- Lower shell of a 1 m unmanned survey boat that weighs up to 22 kg loaded. 120 a year.
- Datum: centreline, bow tip, lowest point (x, y aft, z up), in mm.
- Deck: meets the hull on a flat flange at z 174, 486 wide, from y 4 to 996; 3 mm dowels at y 8 and 992.
- Rub rail: a U-channel trim pushed over the edges of both flanges. Its outline stands 4 outside theirs, and its nose is the bow tip.
- Battery: 100 wide, on the centreline, y 552 to 732, standing from z 15.
- Sounder at y 373: M50 stem, face 66 across and 5.5 thick, which must not stand below the keel.
- Two drive units at x ±128: each needs a flat roof 92 wide from y 730 to 954, with 107 of height below it and 96 of width. Each passes a 40 x 100 window centred at y 798, and eight M4 screws at ±31 from its centre, y 756, 804, 852 and 932. Its seat, 92 wide, is bonded under that roof.
- Drain: M16 through the stern at z 25.
- Fresh water, gravel, full sun. Must resist roll.

At 120 a year a shell this size suits thermoforming: one cheap tool and a short cycle. ASA stands the sun. The sheet must slide off a male tool, so the tunnel walls lean over 7 degrees and the stern 7.

The battery sets the centre body, 116 mm wide at the keel and 144 at the roof, to the corners before rounding. Outboard of it the roof lies flat at z 107 for the drive units. Beyond them, side bodies come down to z 60; they add stiffness in roll, and they stay shallow so that the sheet can form between them.

The sounder's face sits in a recess 6 mm deep, 70 across and flared to 78, which leaves it 0.5 mm above the keel line. The mean wall is 2.9 mm. It will be thinner in deep corners, so the seals should not rely on it. The router trims the flange and cuts the window and screw holes straight up; the drain's 16.5 mm hole is drilled square to the sloping stern.

The part in FreeCAD (millimetres):

```python
"""Hull."""

import math
import FreeCAD as App
import Part
from FreeCAD import Vector

SIDES = (1, -1)  # port, starboard
CLEAR = {3: 3.4, 4: 4.5, 5: 5.5, 6: 6.6}  # clearance holes
LENGTH, BEAM = 1000, 494
SEAM_Z, BRIDGE_Z = 174, 107
HULL_WALL = 2.9
ON_BRIDGE = BRIDGE_Z + HULL_WALL
PLAN = [(0, -30, 52), (114, 110, 220), (BEAM / 2, 560, 250), (BEAM / 2, LENGTH, 28)]  # corners of the rail's outline: x, y, radius
RAIL_BACK = 4
FLANGE_R = 3
DOWEL_D = 3
DOWEL_INSET = 8
DOWELS, DOWEL_HOLE = [(0, DOWEL_INSET), (0, LENGTH - DOWEL_INSET)], DOWEL_D - 0.05
TRANSOM_Y, TRANSOM_DRAFT, TRANSOM_R = 982, 7, 12
HULL_OPEN_Z = 200  # the skin runs past the seam to here
KEEL_BLEND, BRIDGE_BLEND, BODY_BLEND = 14, 9, 18
HULL_ROWS = [
    (28, 176, 4, 10, 186, 13, 15, 186, 24, 28),
    (42, 132, 6, 16, 166, 19, 21, 166, 32, 46),
    (60, 100, 8, 25, 156, 29, 31, 156, 45, 62),
    (100, 60, 11, 42, 146, 48, 51, 146, 67, 86),
    (170, 28, 20, 60, 138, 71, 77, 138, 98, 114),
    (270, 5, 38, 70, 126, 94, 108, 126, 128, 144),
    (330, 0, 57, 72, 117, 105, 124, 117, 145, 162),
    (410, 0, 58, 72, 110, 124, 145, 96, 166, 188),
    (490, 0, 58, 72, BRIDGE_Z, 148, 165, 70, 188, 212),
    (590, 0, 58, 72, BRIDGE_Z, 174, 184, 60, 210, 230),
    (690, 0, 58, 72, BRIDGE_Z, 184, 190, 60, 215, 230),
]
SURVEY_Y = 373  # the sounder's axis
RECESS_D, RECESS_MOUTH, RECESS_H, RECESS_R, RECESS_RUN_OUT = 70, 78, 6, 6, 0.1
SOUNDER_D = 50
THRUSTER_X, THRUSTER_Y = 128, 860
WINDOW_W, WINDOW_L, WINDOW_Y, WINDOW_R = 40, 100, -62, 10
SEAT_SCREW_X, SEAT_SCREW_YS = 31, (-104, -56, -8, 72)  # their holes in the skin keep over 12 of bond to the seat's edge
DRAIN_Z = 25
DRAIN_D = 16
SEAT_SCREWS = [(s * SEAT_SCREW_X, y) for y in SEAT_SCREW_YS for s in SIDES]
DRAIN = Vector(0, TRANSOM_Y - (SEAM_Z - DRAIN_Z) * math.tan(math.radians(TRANSOM_DRAFT)), DRAIN_Z)
DRAIN_AXIS = Vector(0, math.cos(math.radians(TRANSOM_DRAFT)), -math.sin(math.radians(TRANSOM_DRAFT)))
HULL_HOLES = [(s * THRUSTER_X + x, THRUSTER_Y + y, CLEAR[4]) for s in SIDES for x, y in SEAT_SCREWS]


def hull_corners(keel_z, keel_x, trough_x, bridge_z, bridge_x, inner_x, body_z, outer_x, side_x):
    """Half of the hull's section: x, z and the length of the blend at each corner."""
    return [(0, keel_z, 0), (keel_x, keel_z, KEEL_BLEND), (trough_x, bridge_z, BRIDGE_BLEND), (bridge_x, bridge_z, BRIDGE_BLEND),
            (inner_x, body_z, BODY_BLEND), (outer_x, body_z, BODY_BLEND), (side_x, HULL_OPEN_Z, 0)]


def row_at(rows, y):
    """The sizes at y, on curves through the rows that never overshoot them."""
    rates = [[(v - u) / (b[0] - a[0]) for u, v in zip(a, b)] for a, b in zip(rows, rows[1:])]
    inner = [[2 * p * q / (p + q) if p * q > 0 else 0 for p, q in zip(a, b)] for a, b in zip(rates, rates[1:])]
    slopes = [rates[0], *inner, [0] * len(rows[0])]
    k = sum(r[0] <= y for r in rows[1:-1])
    h = rows[k + 1][0] - rows[k][0]
    t = min((y - rows[k][0]) / h, 1)
    return [(1 - t) ** 2 * ((1 + 2 * t) * a + t * h * p) + t * t * ((3 - 2 * t) * b + (t - 1) * h * q)
            for a, b, p, q in zip(rows[k], rows[k + 1], slopes[k], slopes[k + 1])][1:]


def blends(y):
    """Start, corner and end of each blend of the half section at y, and the section's open end."""
    half = hull_corners(*row_at(HULL_ROWS, y))
    points, out = [Vector(x, y, z) for x, z, _ in half], []
    for k, (before, corner, after) in enumerate(zip(points, points[1:], points[2:]), 1):
        shares = (0.9 if k == 1 else 0.45, 0.9 if k == len(points) - 2 else 0.45)
        start, end = [corner + (p - corner) * (share * math.tanh(half[k][2] / share / (p - corner).Length))
                      for p, share in zip((before, after), shares)]
        out.append((start, corner, end))
    return out, points[-1]


def half_section(y, wall):
    """The blends and the open end at y, moved wall inward, square to the skin."""
    (here, rim), (ahead, _) = blends(y), blends(y + 0.01)
    half = []
    for (a, c, b), (a2, c2, b2) in zip(here, ahead):
        run = [Vector(0, 1, 0)] * 3 if y == HULL_ROWS[0][0] else [a2 - a, c2 - c, b2 - b]
        na, n1, n2, nb = [side.cross(along).normalize()
                          for side, along in ((c - a, run[0]), (c - a, run[1]), (b - c, run[1]), (b - c, run[2]))]
        half.append([a + na * wall, c + (n1 + n2) * (wall / (1 + n1.dot(n2))), b + nb * wall])
    last, side = half[-1][2], rim - here[-1][2]
    return half, last + side * ((rim.z - last.z) / side.z)


def bezier(points):
    curve = Part.BezierCurve()
    curve.setPoles(points)
    return curve.toShape()


def skin_section(y, wall):
    half, rim = half_section(y, wall)
    flip = lambda p: Vector(-p.x, p.y, p.z)
    edges, start = [], flip(rim)
    for blend in [[flip(p) for p in blend[::-1]] for blend in half[::-1]] + half:
        edges += [Part.makeLine(start, blend[0]), bezier(blend)]
        start = blend[2]
    return Part.Wire(edges + [Part.makeLine(start, rim), Part.makeLine(rim, flip(rim))])


def corner_arc(before, corner, after, radius, inset=0):
    """Start, middle and end of the arc that rounds a corner, moved inset toward its centre."""
    u, v = (before - corner).normalize(), (after - corner).normalize()
    half = u.getAngle(v) / 2
    inward = (u + v).normalize()
    centre = corner + inward * (radius / math.sin(half))
    reach = radius / math.tan(half)
    points = (corner + u * reach, centre - inward * radius, corner + v * reach)
    return [centre + (p - centre) * ((radius - inset) / radius) for p in points]


def skin(wall=0):
    """All that lies inside the hull's skin, less wall. It reaches past the seam."""
    first, last, count = HULL_ROWS[0][0], HULL_ROWS[-1][0], 40
    stations = [first + (last - first) * (0.15 * k / count + 0.85 * (k / count) ** 1.7) for k in range(count)] + [last - 12, last - 4, last]  # close at the end, so that it runs out straight
    sections = [skin_section(y, wall) for y in stations]

    body = Part.Face(sections[-1]).extrude(Vector(0, LENGTH - last, 0))
    aft = Part.makeBox(2 * BEAM, LENGTH, LENGTH, Vector(-BEAM, -wall, -LENGTH / 2))
    aft.Placement = App.Placement(Vector(0, TRANSOM_Y, SEAM_Z), App.Rotation(Vector(1, 0, 0), -TRANSOM_DRAFT))
    body = body.cut(aft)
    transom = max(body.Faces, key=lambda f: f.CenterOfMass.y)
    body = body.makeFillet(TRANSOM_R - wall, sorted(transom.Edges, key=lambda e: -e.CenterOfMass.z)[1:])
    body = body.fuse(Part.makeLoft(sections, True, False, False, 8))

    # the transducer's recess
    flare = (RECESS_MOUTH - RECESS_D) / 2 / RECESS_H
    top = RECESS_D / 2 + wall * (math.hypot(1, flare) - flare)
    mouth = Vector(top + flare * (RECESS_H + RECESS_RUN_OUT), SURVEY_Y, wall - RECESS_RUN_OUT)
    outer = Vector(RECESS_MOUTH, SURVEY_Y, mouth.z)
    inner = Vector(top, SURVEY_Y, RECESS_H + wall)
    arc = corner_arc(outer, mouth, inner, RECESS_R - wall)
    outline = Part.makePolygon([arc[2], inner, Vector(0, SURVEY_Y, RECESS_H + wall), Vector(0, SURVEY_Y, -1),
                                Vector(RECESS_MOUTH, SURVEY_Y, -1), outer, arc[0]])
    recess = Part.Face(Part.Wire(outline.Edges + [Part.Arc(*arc).toShape()]))
    return body.cut(recess.revolve(Vector(0, SURVEY_Y, 0), Vector(0, 0, 1), 360))


def plan(inset):
    """The outline of the rub rail, moved inset inward."""
    corners = PLAN + [(-x, y, r) for x, y, r in PLAN[:0:-1]]
    points = [Vector(x, y, 0) for x, y, _ in corners]
    arcs = [corner_arc(points[k - 1], points[k], points[(k + 1) % len(points)], corners[k][2], inset) for k in range(len(points))]
    edges, start = [], arcs[-1][2]
    for arc in arcs:
        edges += [Part.makeLine(start, arc[0]), Part.Arc(*arc).toShape()]
        start = arc[2]
    return Part.Face(Part.Wire(edges))


def flanged_shell(wall, round_holes):
    above = Part.makeBox(2 * BEAM, 2 * LENGTH, LENGTH, Vector(-BEAM, -LENGTH / 2, SEAM_Z - wall / 2))
    flange = plan(RAIL_BACK).extrude(Vector(0, 0, wall)).translated(Vector(0, 0, SEAM_Z - wall))
    part = skin().cut(above).fuse(flange)
    underside = max([f for f in part.Faces if f.CenterOfMass.z < SEAM_Z - wall + 0.1], key=lambda f: f.CenterOfMass.z)
    part = part.makeFillet(FLANGE_R, min(underside.Wires, key=lambda w: w.Length).Edges)
    part = part.cut(skin(wall))
    return part.cut([Part.makeCylinder(DOWEL_HOLE / 2, 2 * wall, Vector(x, y, SEAM_Z - wall)) for x, y in round_holes])


hull = flanged_shell(HULL_WALL, DOWELS)

height = ON_BRIDGE + 5
openings = [Part.makeCylinder(SOUNDER_D / 2 + 0.25, height, Vector(0, SURVEY_Y, -1))]
for s in SIDES:
    window = Part.makeBox(WINDOW_W, WINDOW_L, height,
                          Vector(s * THRUSTER_X - WINDOW_W / 2, THRUSTER_Y + WINDOW_Y - WINDOW_L / 2, -1))
    openings.append(window.makeFillet(WINDOW_R, [e for e in window.Edges if e.BoundBox.ZLength > 1]))
for x, y, d in HULL_HOLES:
    openings.append(Part.makeCylinder(d / 2, height, Vector(x, y, -1)))
hull = hull.cut(openings)

hull = hull.cut(Part.makeCylinder(DRAIN_D / 2 + 0.25, 4 * HULL_WALL, DRAIN - DRAIN_AXIS * (2 * HULL_WALL), DRAIN_AXIS))

result = hull
Part.show(result)
```
